A small circuit board in a window robot closes two open chambers from above. One holds a pressure sensor, the other a push switch. Something must seal both to the board and from each other.

Datum: an inner corner of the chambers' common outline; x across, y along.
- Together the chambers measure 8.2 × 27.2 mm inside, with walls 1.4 mm thick round them.
- A cross wall from y = 5.7 to 7.1 parts them. The sensor is on the short side.
- The board is screwed down 1.0 mm above the walls' tops.
- Its screw posts, 4.4 mm across, stand at (4.1, -5.4) and (4.1, 32.6).
- The switch is 5.8 mm square, centred at (3.8, 18.8), and passes down into its chamber.
- A fan's round bowl stands beside the chambers; its wall comes as near as x = -2.5.
- The sensor's chamber is at up to 8 kPa below the air around it. A leak would falsify the reading.
- Damp air. The piece is placed by hand; 100,000 a year.

Only 8 kPa has to be held, and a thin board must not be bent by its seal. Soft closed-cell foam sheet does that, cut on a steel-rule die as one frame with two windows, so a single piece seals both chambers. Open cells would let air and damp through. Adhesive on the underside holds the frame on the walls while the board goes on.

The sheet is 1.5 mm thick and is pressed to the 1.0 mm gap, a third of its height, which also takes up a slightly uneven board.

As it is placed by hand, it must still cover the walls when it lies a little off. The frame is 12.2 × 32.4 mm, so it reaches past the walls' outer faces. The windows start 0.4 to 0.9 mm inside the chambers. Over the cross wall the foam is 3.1 mm wide on 1.4 mm of wall. Lengthwise it ends 0.6 mm short of the screw posts, and sideways 0.6 mm short of the fan's bowl.

The switch's window is 6.9 mm wide, which leaves about 0.5 mm on either side of the switch.

CAD program (FreeCAD, mm):

```python
"""Sensor gasket. The brief's datum lies at x = 38.4, y = -10.6 here, and the underside at z = 0."""

import FreeCAD as App
import Part
from FreeCAD import Vector

PORT_ROOM = (38.4, 46.6, -10.6, 16.6)
PORT_WALL = 1.4
TAP_CELL_Y = -4.9


def slab(x0, x1, y0, y1, r, height):
    box = Part.makeBox(x1 - x0, y1 - y0, height, Vector(x0, y0, 0))
    corners = [e for e in box.Edges if e.BoundBox.ZLength > height / 2]
    return box.makeFillet(r, corners)


def make_sensor_gasket():  # foam, drawn at its free thickness
    x0, x1, y0, y1 = PORT_ROOM
    gasket = slab(x0 - 1.9, x1 + 2.1, y0 - 2.6, y1 + 2.6, 2, 1.5)
    for ends in ((y0 + 0.4, TAP_CELL_Y - 0.8), (TAP_CELL_Y + PORT_WALL + 0.9, y1 - 0.4)):
        gasket = gasket.cut(slab(x0 + 0.4, x1 - 0.9, *ends, 1, 1.5))
    return gasket


result = make_sensor_gasket()
Part.show(result)
```
